Seats the I/O shield and seven low-profile cards at the rear of a server case. Datum: case middle (x, right positive from the rear), rear face (y, forward), underside (z); mm.

- Seat plane for shield and cards: y = 16.2, facing forward.
- I/O opening 158.75 x 44.45; right edge x = 56.5, bottom z = 7.8.
- Cards: centres from x = 70.9, pitch 20.32. Tab underside z = 83.1; M3 screw 9.21 right of centre, y = 9.85. Tongue 10.2 wide, 0.8 thick, z = 4.7 to 11.2, to be held against the seat.
- Rear wall: inner face y = 1.2, open below z = 60 over the I/O and below z = 81 over the cards; screws (-89, 68), (25, 68).
- Mains inlet plate, on the rear wall: y = 1.2 to 2.4, x up to -108, z = 4 to 62; its screws at (-115, 58) and (-113, 8.5) reach y = 6.
- Right wall flange: inner face x = 212.6; screws y = 10, z = 12 and 55.
- Floor top z = 1.2; screws x = -86, 41, 168 at y = 23. Board posts, up to 5.8 across, at x = 64, 109.8, 188.5, y = 28.5.
- At least 3.5 cm² of vents above the I/O opening, stopping a 6 mm rod.
- 3,000 a year.

One folded piece keeps shield, cards and board in line, so I make the whole seat from a single 1.2 mm galvanised blank, turret-punched and folded.

Over the I/O opening the sheet turns back to the rear wall at z = 60 and then up it, which makes the roof of a recess. Twenty-six holes of 4.5 mm in that roof give 4.1 cm² of vent.

Over the cards it runs on up and folds back into a shelf at z = 83.1, with seven tapped collars for the tab screws. The slot windows are 14 mm wide and leave 6.3 mm webs. Below each, a lanced bridge leaves a 1.3 mm gap for the 0.8 mm tongue, so a card drops in from above and needs only its top screw.

A foot on the floor takes three screws and is notched 8 mm wide round the board posts. Collars in the right flange take the side screws.

The model, in FreeCAD:

```python
"""Slot frame."""

import FreeCAD as App
import Part
from FreeCAD import Vector

T = 1.2
MID, BEND = T / 2, 2 * T                     # middle of the sheet; a bend's reach from the outside
EDGE_BREAK = 0.2                             # how far a collar's mouth is drawn in; the cut edges are brushed by as much, which isn't drawn
M3 = 3
COLLAR_H = 1.1
BRIDGE = (16, 2.5, 2.5)                      # lanced bridge: length, width, rise
UP = Vector(0, 0, 1)
DOWN = Vector(0, 0, -1)
LEFT = Vector(-1, 0, 0)
FORWARD = Vector(0, 1, 0)
SIDES = (-1, 1)
HALF = 215
INSIDE = HALF - T
REAR_SCREWS = [(10, 12), (10, 55)]           # y, z in the right flange
IO_Y = 15
STANDOFF_H = 10
ATX_A = (188.5, IO_Y + T + 12.27)            # from the slot frame's inner face, on which I/O shield and card brackets seat
ATX_HOLES = [(0, 0), (124.46, 0), (281.94, 22.86)] + [(dx, dy) for dy in (154.94, 227.33) for dx in (0, 124.46, 281.94)]
SMALL_BOARD_HOLES = [(78.74, 0), (58.42, 154.94), (78.74, 154.94), (78.74, 175.26), (78.74, 227.33)]
STANDOFFS, POSTS = ([(ATX_A[0] - dx, ATX_A[1] + dy) for dx, dy in board] for board in (ATX_HOLES, SMALL_BOARD_HOLES))
IO_W, IO_H, IO_RIGHT, IO_BOTTOM = 158.75, 44.45, ATX_A[0] - 131.98, STANDOFF_H + 1.57 - 3.81
WINDOW_Z = (7.5, 60)
FRAME_SCREWS = [(-89, 68), (25, 68)]
FRAME_X, FRAME_TOP, FRAME_FOOT = (-114.5, INSIDE - T), 75, 30
FRAME_STEP_X, SHELF_X, SHELF_Z = (-106.5, 58), 59.5, 83.1
FRAME_FLANGE_Z = [(13, 53), (6, 70)]         # the right flange takes the side screws
FRAME_FOOT_SCREWS, STANDOFF_NOTCH = [(x, 23) for x in (-86, 41, 168)], 8  # foot on the floor
STEP_VENT_D, STEP_VENTS = 4.5, [(x, IO_Y / 2 + T) for x in range(-99, 52, 6)]  # in the roof of the I/O recess
SLOTS, SLOT_PITCH, FIRST_SLOT = 7, 20.32, ATX_A[0] - 117.6
SLOT_X = [FIRST_SLOT + i * SLOT_PITCH for i in range(SLOTS)]
SLOT_W, SLOT_Z = 14, (13.5, 76.5)
KEEPER_Z = 8.4                               # bridges that hold the tongues
COVER_W = 18.42
COVER_SCREW = (COVER_W / 2, -6.35)           # PCIe low-profile bracket: in line with the edge away from the I/O opening
SLOT_SCREWS = [(x + COVER_SCREW[0], IO_Y + T + COVER_SCREW[1]) for x in SLOT_X]


def span(x0, x1, z0, z1):
    """A rectangular piece of the end wall between limits."""
    return Part.makeBox(x1 - x0, T, z1 - z0, Vector(x0, IO_Y, z0))


def folded(corners, along, t=T):
    """Sheet folded square at the corners of its middle line, extruded by the vector along."""
    radius = 1.5 * t
    normal = Vector(along).normalize()
    edges = []
    # up one face of the sheet and back down the other
    for line in (corners, corners[::-1]):
        runs = [(b - a).normalize() for a, b in zip(line, line[1:])]
        sides = [normal.cross(run) * (t / 2) for run in runs]
        start = line[0] + sides[0]
        for j, corner in enumerate(line[1:-1]):
            a = corner - runs[j] * radius + sides[j]
            b = corner + runs[j + 1] * radius + sides[j + 1]
            centre = corner + (runs[j + 1] - runs[j]) * radius
            middle = centre + (corner - centre).normalize() * (a - centre).Length
            edges += [Part.LineSegment(start, a).toShape(), Part.Arc(a, middle, b).toShape()]
            start = b
        last = line[-1] + sides[-1]
        edges.append(Part.LineSegment(start, last).toShape())
        edges.append(Part.LineSegment(last, line[-1] - sides[-1]).toShape())
    return Part.Face(Part.Wire(edges)).extrude(along)


def collars(body, way, places, d=M3, high=COLLAR_H):
    """Extruded and tapped collars that rise from the face at these places."""
    bosses, bores = [], []
    for p in places:
        bosses.append(Part.makeCylinder((d + T) / 2, high, p, way))
        # the punch draws in the mouth
        bores.append(Part.makeCone(d / 2 + EDGE_BREAK, d / 2, EDGE_BREAK, p - way * T, way))
        bores.append(Part.makeCylinder(d / 2, high + T - EDGE_BREAK, p - way * (T - EDGE_BREAK), way))
    return body.fuse(bosses).cut(bores)


def bridges(body, places):
    """Lanced bridges that rise forward; the places lie on the sheet's far face."""
    length, width, rise = BRIDGE
    outline = [(-length / 2, 0), (length / 2, 0), (length / 2 - rise, rise), (rise - length / 2, rise), (-length / 2, 0)]
    profile = Part.makePolygon([Vector(u, v, -width / 2) for u, v in outline])
    bridge = Part.Face(profile).extrude(Vector(0, 0, width))
    for p in places:
        body = body.fuse(bridge.translated(p + FORWARD * T)).cut(bridge.translated(p))
    return body


y, (left, right) = IO_Y + MID, (FRAME_X[0] + BEND, FRAME_X[1] - BEND)
step = WINDOW_Z[1] + T - BEND

frame = span(left, right, T + BEND, step).fuse(span(SHELF_X, right, step, SHELF_Z - BEND))
for x0, x1 in ((left, FRAME_STEP_X[0]), (FRAME_STEP_X[1], SHELF_X)):
    frame = frame.cut(span(x0, x1, step - 1.5, step))
frame = frame.cut(span(IO_RIGHT - IO_W, IO_RIGHT, IO_BOTTOM, IO_BOTTOM + IO_H))
for x in SLOT_X:
    frame = frame.cut(span(x - SLOT_W / 2, x + SLOT_W / 2, *SLOT_Z))

foot = [(y, 5), (y, T + MID), (FRAME_FOOT, T + MID)]
frame = frame.fuse(folded([Vector(left, *p) for p in foot], Vector(right - left, 0, 0)))
z = WINDOW_Z[1] + MID
x0, x1 = FRAME_STEP_X
recess = [(y, step - 1), (y, z), (T + MID, z), (T + MID, FRAME_TOP)]
frame = frame.fuse(folded([Vector(x0, *p) for p in recess], Vector(x1 - x0, 0, 0)))
vents = [Part.makeCylinder(STEP_VENT_D / 2, T, Vector(*p, WINDOW_Z[1])) for p in STEP_VENTS]
frame = frame.cut(vents)
shelf = [(y, SHELF_Z - 4), (y, SHELF_Z - MID), (T + 0.3, SHELF_Z - MID)]
frame = frame.fuse(folded([Vector(SHELF_X, *p) for p in shelf], Vector(right - SHELF_X, 0, 0)))
for s, x, (z0, z1) in zip(SIDES, (left, right), FRAME_FLANGE_Z):
    flange = [(x - s, y), (x + s * (BEND - MID), y), (x + s * (BEND - MID), 2 * T + 0.3)]
    frame = frame.fuse(folded([Vector(*p, z0) for p in flange], Vector(0, 0, z1 - z0)))

# the foot passes round the rear standoffs
notches = [
    Part.makeBox(
        STANDOFF_NOTCH, STANDOFF_NOTCH + 2, T,
        Vector(px - STANDOFF_NOTCH / 2, py + 1 - (STANDOFF_NOTCH + 2) / 2, T),
    )
    for px, py in STANDOFFS + POSTS if py < FRAME_FOOT
]
frame = frame.cut(notches)

frame = bridges(frame, [Vector(x, IO_Y, KEEPER_Z) for x in SLOT_X])
frame = collars(frame, UP, [Vector(*p, 2 * T) for p in FRAME_FOOT_SCREWS])
frame = collars(frame, FORWARD, [Vector(px, 2 * T, pz) for px, pz in FRAME_SCREWS])
frame = collars(frame, LEFT, [Vector(FRAME_X[1] - T, *p) for p in REAR_SCREWS])
frame = collars(frame, DOWN, [Vector(*p, SHELF_Z - T) for p in SLOT_SCREWS])

result = frame.removeSplitter()
Part.show(result)
```
